A cooling fan in a tennis ball launcher breathes through a window in the right side panel. This part covers the window.

- Datum: x rearward, y out to the right, z up from the floor, in mm.
- The window spans x = -49 to -17 and z = 225 to 287, with its upper front and lower rear corners cut off.
- The panel round it is a smooth hollow: its surface lies at y = 103 at x = -45, and at y = 94.5 at x = -12.
- The 40 mm fan sits behind, centred at x = -35, z = 255.
- At least a third of the area over the window must be open, yet nothing over 4 mm may pass.
- No screws may show.
- It faces sun, clay dust and stray balls. 8,000 a year.

The grille is a thin skin that follows the panel's hollow, so it can be glued flat against it and the panel backs it against a stray ball. ASA keeps its colour and strength in the sun.

It measures 42 by 88 mm, which leaves a gluing border all round the window. It is about 1.75 mm thick, so it hardly stands out of the hollow.

The holes are 3 mm across, in staggered rows 2.5 mm apart, with 7 mm between holes in a row. Each hole then has 17.5 mm² to itself, and 7.1 / 17.5 = 40% is open. The bars between neighbouring holes are 1.3 mm wide. No hole comes nearer to the rim than 1.7 mm.

All holes run straight sideways, whatever the slope of the skin. That is the way the mould opens, so plain pins form them and no slide is needed.

The part in build123d (millimetres):

```python
"""Right grille."""

import math
from build123d import *

SCOOP_SECTIONS = [(-75, 112, 180, 188, 285, 296), (-45, 103, 190, 201, 292, 303), (-12, 94.5, 191, 228, 294, 310), (20, 95.5, 191, 240, 284, 317), (70, 102, 188, 240, 282, 328), (155, 113, 180, 236, 284, 342)]
GRILLE = [(-54, 206, 9), (-38, 204, 9), (-12, 230, 8), (-12, 291, 7), (-23, 293, 7), (-54, 263, 10)]
GRILLE_PITCH, GRILLE_HOLE = (7, 5), 3


def inset(corners, by):
    """The same outline, further in."""
    at = [Vector(*c[:2]) for c in corners]
    turn = math.copysign(1, sum(a.cross(b).Z for a, b in zip(at, at[1:] + at[:1])))
    out = []
    for k, c in enumerate(corners):
        a, b = (at[k] - at[k - 1]).normalized(), (at[(k + 1) % len(at)] - at[k]).normalized()
        shift = Vector(-a.Y - b.Y, a.X + b.X) * (turn * by / (1 + a.dot(b)))
        r = c[2] if len(c) > 2 else 0
        out.append((at[k].X + shift.X, at[k].Y + shift.Y, r and max(r - by * turn * math.copysign(1, a.cross(b).Z), 0.3)))
    return out


def outline(corners, plane=Plane.XY):
    """A face through corners (u, v) or (u, v, radius)."""
    at, runs = [Vector(*c[:2]) for c in corners], []
    for k, c in enumerate(corners):
        a, b = (at[k - 1] - at[k]).normalized(), (at[(k + 1) % len(at)] - at[k]).normalized()
        r, half = c[2] if len(c) > 2 else 0, math.radians(a.get_angle(b)) / 2
        runs.append([at[k] + a * (r / math.tan(half)), at[k] + (a + b).normalized() * (r / math.sin(half) - r), at[k] + b * (r / math.tan(half))] if r else [at[k]])
    edges = []
    for run, after in zip(runs, runs[1:] + runs[:1]):
        edges += [Edge.make_three_point_arc(*run)] if len(run) > 1 else []
        edges += [Edge.make_line(run[-1], after[0])] if (after[0] - run[-1]).length > 1e-6 else []
    return Face(Wire(edges)).moved(plane.location)


def prism(corners, plane, depth, draft=0.0):
    """The outline extruded along the plane's normal, narrowing by the draft."""
    if not draft:
        return Solid.extrude(outline(corners, plane), plane.z_dir * depth)
    far = outline(inset(corners, abs(depth) * math.tan(math.radians(draft))), plane.offset(depth))
    return Solid.make_loft([outline(corners, plane).outer_wire(), far.outer_wire()], ruled=True)


def post(at, way, d, length, draft=0.0):
    """A boss, pin or hole that starts at d across and narrows by the draft."""
    plane = Plane(at, z_dir=way)
    return Solid.make_cone(d / 2, d / 2 - length * math.tan(math.radians(draft)), length, plane) if draft else Solid.make_cylinder(d / 2, length, plane)


def flank(half_width):
    """The (x, z) plane on the left side; its normal points outward."""
    return Plane.XZ.offset(half_width)


def across(x):
    """The (y, z) plane at x; its normal points to the rear."""
    return Plane.YZ.offset(x)


LEFT = (0, -1, 0)
CUT, KEEP = Mode.SUBTRACT, Mode.INTERSECT


def scoop_floor(depth):
    """All that lies outside the scoop's floor, depth under it."""
    sections = []
    for x, w, z0, z1, z2, z3 in SCOOP_SECTIONS:
        rim, blend = -119, (z1 - z0) * 0.7
        sections.append(outline([(-135, z0 - 20), (rim + depth, z0 - 1.2 * depth), (depth - w, z1 - depth / 3, blend + depth), (depth - w, z2 + depth / 3, (z3 - z2) * 0.7 + depth), (rim + depth, z3 + 1.2 * depth), (-135, z3 + 20)], across(x)))
    return Solid.make_loft([s.outer_wire() for s in sections])


GRILLE_RISE = 1.8


def make_left_grille():
    field = outline(inset(GRILLE, 3.2))
    spots = [(GRILLE[0][0] + GRILLE_PITCH[0] * (i + j % 2 / 2), GRILLE[0][1] + GRILLE_PITCH[1] * j / 2) for i in range(8) for j in range(36)]
    with BuildPart() as grille:
        add(scoop_floor(0).moved(Pos(0, -0.05, 0)))
        add(scoop_floor(0).moved(Pos(0, -GRILLE_RISE, 0)), mode=CUT)
        add(prism(GRILLE, flank(85), 35), mode=KEEP)
        add([post((x, -85, z), LEFT, GRILLE_HOLE, 30) for x, z in spots if field.is_inside((x, z))], mode=CUT)
    return grille.part


result = mirror(make_left_grille(), Plane.XZ)
```
